We need the cover for the top of a round robot vacuum. It is what people see and wipe, and they'll put things on it. It is supported all over by a flat deck; take the deck's centre as datum, with the nose toward -y.

A bead 3 mm high surrounds the deck, 273.6 mm across inside at its foot. The start button's round bezel stands at y -95, is 30 mm across and rises 4.2 mm. The body's rim outside the bead is 4.5 mm above the deck, and the cover mustn't stand above it. At the rear edge the deck has a pocket 9 mm wide, 5 mm long and 0.8 mm deep, which you may use. No fasteners may show. Indoor use, 200,000 a year.

The surface decides the material. Acrylic takes a high gloss straight from a polished mould and resists wiping scratches better than softer clear plastics. The deck carries the load, so the plate needs no ribs, which could show as sink marks. It is bonded down.

The disc is 273 mm across, which leaves 0.3 mm all round inside the bead. At 4 mm thick it stands 1 mm above the bead and ends 0.5 mm below the body's rim. Its upper edge is bevelled by about 0.7 mm, so no sharp corner meets a hand or cloth.

The hole at y -95 is 30.5 mm across, 0.25 mm clear of the bezel all round. The plate is injection moulded with its gate under the rear edge. What remains of the gate drops into the deck's pocket, so the plate still lies flat and the gate leaves no mark on the visible face. The melt parts round the button's hole, though, and meets again in front of it, so a weld line can show on the 26 mm between the hole and the front edge. A hot mould keeps it faint; whether it is faint enough under this gloss must be judged on the first mouldings.

The part in OpenSCAD (millimetres):

```openscad
// Top plate.

$fn = 96;

R_PLATE = 136.5;
PLATE = 4;
Y_BUTTON = -95;
BEZEL_D = 30;
eps = 0.01;

difference() {
    rotate_extrude($fn = 384)
        polygon([
            [0, 0],
            [R_PLATE, 0],
            [R_PLATE - 0.05, PLATE - 0.7],
            [R_PLATE - 0.7, PLATE],
            [0, PLATE]
        ]);
    translate([0, Y_BUTTON, -eps])
        cylinder(d = BEZEL_D + 0.5, h = PLATE + 2 * eps);
}
```
